For storage, the sprung lever of a hand tool has to be kept shut against the handle, and freed with a thumb.

- Handle tail: 25 mm wide over its side walls, which are about 4 mm thick. Each wall has a 2.3 mm hole; the two are in line and serve as the datum.
- The tail ends 19 mm behind the holes. In use the keeper must stand out behind it, clear of the hand, and stay there by itself.
- Lever, when held shut by the keeper: its underside has a cross notch for round wire of up to 2 mm, 34 mm below the holes. The lever is 21 mm wide there. A full squeeze lifts it 6 mm further, to let the keeper in and out.
- The lever's spring presses into the keeper with only about 2 N.
- Fitted by hand without tools and never lost from the tool.
- Rain and site dirt. One per tool, 4,000 a year.

Two newtons need very little metal, so a loop of 1.6 mm wire does the job. It is stainless spring steel 301: it has to spring open for fitting, and bare wire will rub on the handle and get wet.

On the tool, the two ends turn inward, about 16 mm apart, and reach into the holes in the walls as pivots. The legs run down outside the tail to a foot 34 mm below, which drops into the lever's notch. They lean in slightly, from about 28.5 to 26 mm between centres, and still pass the 21 mm lever. The foot also clears the tail when the loop swings back.

The loop is sprung inward, so that its upper bends rub on the walls and it stays where it is put. Bent with its ends 17 mm apart, it would have about 0.5 mm of play on each side and swing down under its own weight. So it is bent 4 mm narrower at the top, and the program gives this free shape: the ends stand 13 mm apart, and the legs 25.4 mm between centres. On the tool, the upper bends then press on the walls with about 3 N each, and the friction is some three times what the loop's 1.6 g calls for. Sprung open to 25 mm for fitting, the wire is stressed to some 1,100 MPa, which hard-drawn spring wire bears. The bends have radii of 3.2 mm at the top and 5 mm at the foot, well over the wire's diameter, so a simple former can make them.

The part in CadQuery (millimetres):

```python
"""Keeper, as bent; on the tool, its ends are sprung to about 16 mm apart. Its two ends lie on the y axis."""

import math

import cadquery as cq

WIRE = 1.6
KEEPER_DROP = 34
KEEPER_GAP, KEEPER_TOP, KEEPER_FOOT, KEEPER_TOP_R, KEEPER_FOOT_R = 13, 25.4, 26, 3.2, 5  # free, and narrower than on the tool: its upper bends rub on the body, and it stays where it is put

lean = math.atan2((KEEPER_TOP - KEEPER_FOOT) / 2, KEEPER_DROP)  # of the legs, from upright
top = KEEPER_TOP_R * math.tan(math.pi / 4 + lean / 2)  # from corner to end of bend
foot = KEEPER_FOOT_R * math.tan(math.pi / 4 - lean / 2)

# (y, z) of the ends of the bends
top_in = (KEEPER_TOP / 2 - top, 0)
top_out = (KEEPER_TOP / 2 - top * math.sin(lean), -top * math.cos(lean))
foot_in = (KEEPER_FOOT / 2 + foot * math.sin(lean), -KEEPER_DROP + foot * math.cos(lean))
foot_out = (KEEPER_FOOT / 2 - foot, -KEEPER_DROP)

path = (
    cq.Workplane("YZ")
    .moveTo(KEEPER_GAP / 2, 0)
    .lineTo(*top_in)
    .tangentArcPoint(top_out, relative=False)
    .lineTo(*foot_in)
    .tangentArcPoint(foot_out, relative=False)
    .lineTo(-foot_out[0], foot_out[1])
    .tangentArcPoint((-foot_in[0], foot_in[1]), relative=False)
    .lineTo(-top_out[0], top_out[1])
    .tangentArcPoint((-top_in[0], top_in[1]), relative=False)
    .lineTo(-KEEPER_GAP / 2, 0)
    .wire()
)

keeper = cq.Workplane("XZ", origin=(0, KEEPER_GAP / 2, 0)).circle(WIRE / 2).sweep(path)

result = keeper
```
